A vacuum gripper's lid and body, both 390 x 260 mm, have to seal against each other at 24 kPa of vacuum or more, and come apart for cleaning; 300 a year. The body's rim is 12 mm wide, and inside it 4 mm ribs at x ±63 and y ±41 mm from the middle stand level with the rim. Notches in the ribs, 14 mm wide and 6 mm deep, join the nine chambers between them. M4 screws pass at y ±124 with x ±63 and ±189, and at x ±189 with y ±41. An ejector is screwed up under the lid by two M4 at x ±25, takes its air through the middle by a 6 mm hose and blows out through a 14 mm hole at x 48, and six M5 heads, 8.5 mm across, hang below the lid on a 66 mm circle, the first 30° from x. Cardboard dust and oily air get in.

A frame over the rim alone would seal, but the lid would then stand clear of the ribs by the gasket's thickness, and the vacuum would pull it down between them. So I use one whole sheet that covers rim, ribs and ejector alike. It also seals the ejector's air inlet and exhaust.

It is 1 mm NBR, which stands oily air. The screws squeeze it to about 0.85 mm. The outline is 0.3 mm inside the lid's edge all round. Squeezed rubber gives way sideways, though: the 11.7 mm on the rim widen by about 2 mm, half of it outward, so a bead of up to about 0.7 mm stands out at the edge, which does no harm.

The screw holes are 4.5 mm. In the 12 mm rim that leaves about 3.5 mm of rubber on either side, enough to seal. The middle has a 20 mm hole for the air, the exhaust a 14 mm one, and six 9 mm holes clear the M5 heads. All of them are cut in one stroke with a simple steel-rule die.

The model, in build123d:

```python
"""Pad gasket. Seals the rim and the ejector's face, and bears on the ribs"""

from math import radians, tan
from types import SimpleNamespace
from build123d import *

CLEARANCE = {3: 3.4, 4: 4.5, 5: 5.5, 6: 6.6, 8: 9, 10: 11, 12: 13.5}
HEAD = {3: 5.5, 4: 7, 5: 8.5, 6: 10, 8: 13, 10: 16, 12: 18}
COUNTERBORE = {3: 6, 4: 8, 5: 10, 6: 11, 12: 20}
SUNK = 0.4  # a countersunk head lies this far under a round face
GASKET = 1
TOOL_BORE = 20
ROD_FOOT_PCD = 66
PAD_L = 390
PAD_W = 260
PAD_R = 3
PAD_RIM = 12
CUP_PITCH = (42, 41)
EJECTOR_SCREWS = (-25, 25)
EXHAUST_X = 48
EXHAUST_D = 14


def chamfered(points):
    """An outline of (r, z) or (r, z, chamfer), with its chamfers worked in."""
    out = []
    for k, (r, z, *size) in enumerate(points):
        for other in (points[k - 1], points[(k + 1) % len(points)]) if size else ():
            step = (Vector(*other[:2]) - Vector(r, z)).normalized() * size[0]
            out.append((r + step.X, z + step.Y))
        out += [] if size else [(r, z)]
    return out


def outline(points):
    """A face with these corners, whichever way round they run."""
    turning = sum(a[0] * b[1] - b[0] * a[1] for a, b in zip(points, [*points[1:], points[0]]))
    return Sketch([Face(Wire.make_polygon(points if turning > 0 else points[::-1]))])


def half_section(points):
    """The sketch of a turned piece, to be revolved about Z."""
    return Plane.XZ * outline(chamfered(points))


def drilled(places, d, depth, blind=False, **more):
    """A set of like holes. Each runs from its place along -z."""
    return SimpleNamespace(**{"places": places, "d": d, "depth": depth, "blind": blind, "tap": 0, "thread": 0, "counterbore": None, "countersink": 0,
                              "reamed": False, **more})


def clear(places, m, depth, counterbore=0, sunk=False):
    return drilled(places, CLEARANCE[m], depth, counterbore=(COUNTERBORE[m], counterbore) if counterbore else None,
                   countersink=(2.24 * m + 2 * SUNK) * sunk)


def hole_tools(*sets):
    """What drills, taps and countersinks take out."""
    tools = []
    for h in sets:
        r, wall = h.d / 2, []
        if h.tap:
            wall = [(h.tap / 2, 0.01), (h.tap / 2, -h.thread)] + [(r, -h.thread)] * h.blind
        elif h.counterbore:
            wall = [(h.counterbore[0] / 2, 0.01), (h.counterbore[0] / 2, -h.counterbore[1]), (r, -h.counterbore[1])]
        elif h.countersink:
            wall = [(h.countersink / 2 + 0.01, 0.01), (r, r - h.countersink / 2)]
        end = [(r, -h.depth), (0, -h.depth - r / tan(radians(70)))] if h.blind else [(r, -h.depth)] * (not h.tap) + [(0, -h.depth)]
        tool = Solid.revolve(half_section([(0, 0.01), *(wall or [(r, 0.01)]), *end]).face(), 360, Axis.Z)
        tools += [at * tool for at in h.places]
    return tools


PAD_RIBS = (1.5 * CUP_PITCH[0], CUP_PITCH[1])  # the ribs' distance from the middle


def pad_screws(z):
    x, y = (PAD_L - PAD_RIM) / 2, (PAD_W - PAD_RIM) / 2
    return [Pos(i, j, z) for i in (-x, -PAD_RIBS[0], PAD_RIBS[0], x)
            for j in (-y, y)] + [Pos(i, j, z) for i in (-x, x) for j in (-PAD_RIBS[1], PAD_RIBS[1])]


def ejector_screws():
    return [(x, 0) for x in EJECTOR_SCREWS]


with BuildPart() as gasket:
    with BuildSketch():
        RectangleRounded(PAD_L - 0.6, PAD_W - 0.6, PAD_R)
        Circle(TOOL_BORE / 2, mode=Mode.SUBTRACT)
        with Locations((EXHAUST_X, 0)):
            Circle(EXHAUST_D / 2, mode=Mode.SUBTRACT)
        with PolarLocations(ROD_FOOT_PCD / 2, 6, 30):
            Circle(HEAD[5] / 2 + 0.25, mode=Mode.SUBTRACT)
    extrude(amount=GASKET)
    add(hole_tools(clear(pad_screws(GASKET) + [Pos(x, y, GASKET) for x, y in ejector_screws()], 4, GASKET)), mode=Mode.SUBTRACT)

result = gasket.part
```
